- The fixed half of a drone arm's folding joint. Datum: the joint face and the arm's axis.
- Inboard, it is bonded over a tube of 35 mm, whose end lies 19 mm behind the face. Two M3 screws key the tube, 49 mm behind the face.
- Outboard, a mating sleeve with a 43.2 mm flange lies on the face. A collar with an M45 x 1.5 thread pulls the two together with 4.3 kN, and reaches 14 mm behind the face.
- The mating sleeve's tongue is 12 mm wide. It turns on an upright pin of 5 x 24 mm, 14.5 mm to one side of the axis and 5.5 mm behind the face.
- The arm folds 90 degrees to that side and needs a firm stop there.
- A 12 mm cable bundle runs through the middle and bends with the fold.
- Bending: 32 N m in hover, 55 N m at full thrust.
- 300 a year.

Thread, socket and bore share one axis, so this is a turned part. I use 7075, because thread and pin both load thin cheeks.

The body is 40 mm across and 63 mm long, which gives the tube a 44 mm bonded socket. The front 14 mm is M45 x 1.5. A recess 0.5 mm deep leaves only the rim of the face to bear, far from the axis, where the collar's pull best resists bending.

A 12.2 mm slot, 15 mm deep, takes the tongue. It leaves cheeks above and below, where flight loads press. The pin is a press fit in a 4.98 mm hole and lies wholly inside the thread's diameter, so the collar passes over it.

Beside the pin I mill a flat 20 mm from the axis. Flat and face are both 5.5 mm from the pin, so the mating flange lands on the flat at 90 degrees. The corner between them is rounded to 6 mm to let it swing. The 17 mm cable way has eased mouths. But the slot breaks into the way over a width of 12.2 mm and a length of 15 mm, on the side to which the bundle bends. Sharp edges there could chafe through the bundle as the arm folds, so I round them to 0.8 mm. Toward the joint face the slot's own edges are eased by as much, like the way's mouths.

CAD program (build123d, mm):

```python
"""Inner sleeve. The joint face lies at z = 0 and Z runs outboard along the arm; the upright pin lies along X, on the +Y side."""

from build123d import *

REACH = 720
SLEEVE_D = 40
SOCKET_D = 35.2
SOCKET_L = 44
SPLIT_R = 368
SLEEVE_L = 63
WAY_D = 17
WAY_EASE = 0.8
LOCK_D = 45
LOCK_L = 14
FACE_RECESS = (34, 0.5)
PIN_D = 5
PIN_Y = 14.5
PIN_BACK = 5.5
KNUCKLE_R = 6
PIN_PRESS = 0.02
SLOT_W = 12.2
SLOT_L = 15
STOP_Y = PIN_Y + PIN_BACK
TUBE_SCREW_D, TUBE_SCREW_IN = 3, 14  # from the mouth of each sleeve; two screws key each bonded tube, and end flush with its bore
POD_BACK = -58
POD_WALL = 5
POD_SLEEVE_L = 67
POD_MOUTH = REACH + POD_BACK + POD_WALL - POD_SLEEVE_L
WAY_R, SOCKET_FLOOR, (RECESS_D, RECESS_L) = WAY_D / 2, SLEEVE_L - SOCKET_L, FACE_RECESS
INNER_OUT = [(SLEEVE_D / 2 - 1, -SLEEVE_L), (SLEEVE_D / 2, 1 - SLEEVE_L), (SLEEVE_D / 2, (SLEEVE_D - LOCK_D) / 2 - LOCK_L), (LOCK_D / 2, -LOCK_L), (LOCK_D / 2, -1), (LOCK_D / 2 - 1, 0)]
INNER_IN = [(RECESS_D / 2 + RECESS_L, 0), (RECESS_D / 2, -RECESS_L), (WAY_R + WAY_EASE, -RECESS_L), (WAY_R, -RECESS_L - WAY_EASE), (WAY_R, WAY_EASE - SOCKET_FLOOR), (WAY_R + WAY_EASE, -SOCKET_FLOOR),
            (SOCKET_D / 2, -SOCKET_FLOOR), (SOCKET_D / 2, 0.5 - SLEEVE_L), (SOCKET_D / 2 + 0.5, -SLEEVE_L)]
TUBE_SCREW_R = (SPLIT_R - SLEEVE_L + TUBE_SCREW_IN, SPLIT_R + SLEEVE_L - TUBE_SCREW_IN, POD_MOUTH + TUBE_SCREW_IN)


def turned(outside, inside=None):
    """A solid of revolution about Z; without a bore it closes on the axis."""
    with BuildPart() as p:
        with BuildSketch(Plane.XZ) as half:
            with BuildLine():
                Polyline(*outside, *(inside or [(0, outside[-1][1]), (0, outside[0][1])]), close=True)
            make_face()
        revolve(half.sketch, axis=Axis.Z)
    return p.part


def bores(d, depth, starts, way):
    """Holes to subtract, from their mouths along way."""
    return [Solid.make_cylinder(d / 2, depth, Plane(start, z_dir=way)) for start in starts]


def cross_holes(d, heights):
    return bores(d, 60, [(0, -30, z) for z in heights], (0, 1, 0))


blank = turned(INNER_OUT, INNER_IN)
# The tongue's slot, rounded where it breaks into the cable way. Its own circles lie a hair inside the way, so that no faces merely touch.
throat = turned([(WAY_R - 0.02, -SOCKET_FLOOR), (WAY_R - 0.02, -SLOT_L), (2 * LOCK_D, -SLOT_L), (2 * LOCK_D, 0)])
with BuildPart() as slot:
    add(throat)
    fillet(slot.edges().filter_by(GeomType.CIRCLE).group_by(Axis.Z)[1].sort_by(SortBy.LENGTH)[0], WAY_EASE)  # the floor's edge
    with BuildSketch() as outline:
        Circle(WAY_R - 0.01)
        Rectangle(SLOT_W, LOCK_D, align=(Align.CENTER, Align.MIN))
        fillet([v for v in outline.vertices() if 1 < v.Y < WAY_R], WAY_EASE)  # the cheeks' edges
    extrude(amount=SLEEVE_L, dir=(0, 0, -1), mode=Mode.INTERSECT)
    half = SLOT_W / 2 + RECESS_L + WAY_EASE
    with BuildSketch(Plane.XZ):  # eases the cheeks toward the joint face
        Polygon((0, -half), (half, 0), (-half, 0), align=None)
    extrude(amount=LOCK_D, dir=(0, 1, 0))
with BuildPart() as p:
    add(blank)
    add(slot.part, mode=Mode.SUBTRACT)
    with BuildSketch(Plane.YZ) as knuckle:  # the outer sleeve swings round it
        Polygon((0, 0), (STOP_Y, 0), (STOP_Y, -SLOT_L), (LOCK_D, -SLOT_L), (LOCK_D, 1), (0, 1), align=None)
        fillet([v for v in knuckle.vertices() if abs(v.X - STOP_Y) + abs(v.Y) < 0.01], KNUCKLE_R)
    extrude(knuckle.sketch, amount=LOCK_D, both=True, mode=Mode.SUBTRACT)
    add(bores(PIN_D - PIN_PRESS, 60, [(-30, PIN_Y, -PIN_BACK)], (1, 0, 0)) + cross_holes(TUBE_SCREW_D, [TUBE_SCREW_R[0] - SPLIT_R]), mode=Mode.SUBTRACT)

result = p.part
```
